Two drone batteries, 30 kg together, sit strapped on an aluminium tray. We want a layer between them that stops them creeping under vibration and keeps screw heads off their cases.

The tray's floor is flat for 361 mm lengthwise (x), between upturned ends. The packs cover 372 mm across, and straps run down close against their outer sides. Eight button heads, 7.6 mm across and 2.2 high, stand on the floor at (±155, ±60) and (±45, ±135) from the centre. They must stay reachable with the layer in place. The floor also has twelve drain slots, 110 mm long across the tray and 14 wide, centred at x = ±15, ±95 and ±125, y = ±93; keep them open.

The packs stand 4 mm above the floor. Damp, -10 to 40 °C, with warm batteries on top. 200 a year.

Rubber grips both the metal and the cases, and EPDM stands damp, frost and warm packs. The shape is flat with plain openings, so a steel-rule die cuts it from 4 mm sheet in one stroke, and it is bonded to the tray.

The sheet fills the 361 mm between the upturned ends. Across it measures 370 mm, which keeps each edge 1 mm inside the packs' sides, so the straps don't drag on it.

The screw heads are 2.2 mm high, so 1.8 mm of rubber still stands above them. The packs' weight spreads over about 115,000 mm², only 2.6 kPa, and barely squeezes it. Holes of 12 mm clear the 7.6 mm heads and let a key in without lifting the pad. The drain slots are repeated at full size, so water under the packs runs off. Only the eight screw holes, closed below by the tray, can hold some, under half a millilitre each; wipe them dry when the packs are out.

CAD program (build123d, mm):

```python
"""Battery pad."""

from build123d import *

BATTERY_L = 364
BATTERY_W = 186
BATTERY_Y, TRAY_L = BATTERY_W / 2, BATTERY_L + 1
TRAY_T = 2
PAD_T = 4
TRAY_SCREWS = [(i * x, j * y) for x, y in ((155, 60), (45, 135)) for i in (-1, 1) for j in (-1, 1)]
STRAP_X = 72
STRAP_W = 25
STRAP_Y = BATTERY_Y + BATTERY_W / 2
TRAY_FLAT = TRAY_L - 2 * TRAY_T  # between the bends


def tray_outline(width, screw_hole):
    with BuildSketch() as outline:
        Rectangle(TRAY_FLAT, width)
        if width > 2 * STRAP_Y:
            with GridLocations(2 * STRAP_X, 2 * STRAP_Y + 3, 2, 2):
                Rectangle(STRAP_W + 1, 3, mode=Mode.SUBTRACT)
        with GridLocations(110, 2 * BATTERY_Y, 3, 2), GridLocations(30, 0, 2, 1):
            SlotOverall(110, 14, rotation=90, mode=Mode.SUBTRACT)
        with Locations(*TRAY_SCREWS):
            Circle(screw_hole / 2, mode=Mode.SUBTRACT)
    return outline.sketch


outline = tray_outline(2 * STRAP_Y - 2, 12)
with BuildPart() as pad:
    extrude(outline, amount=PAD_T)

result = pad.part
```
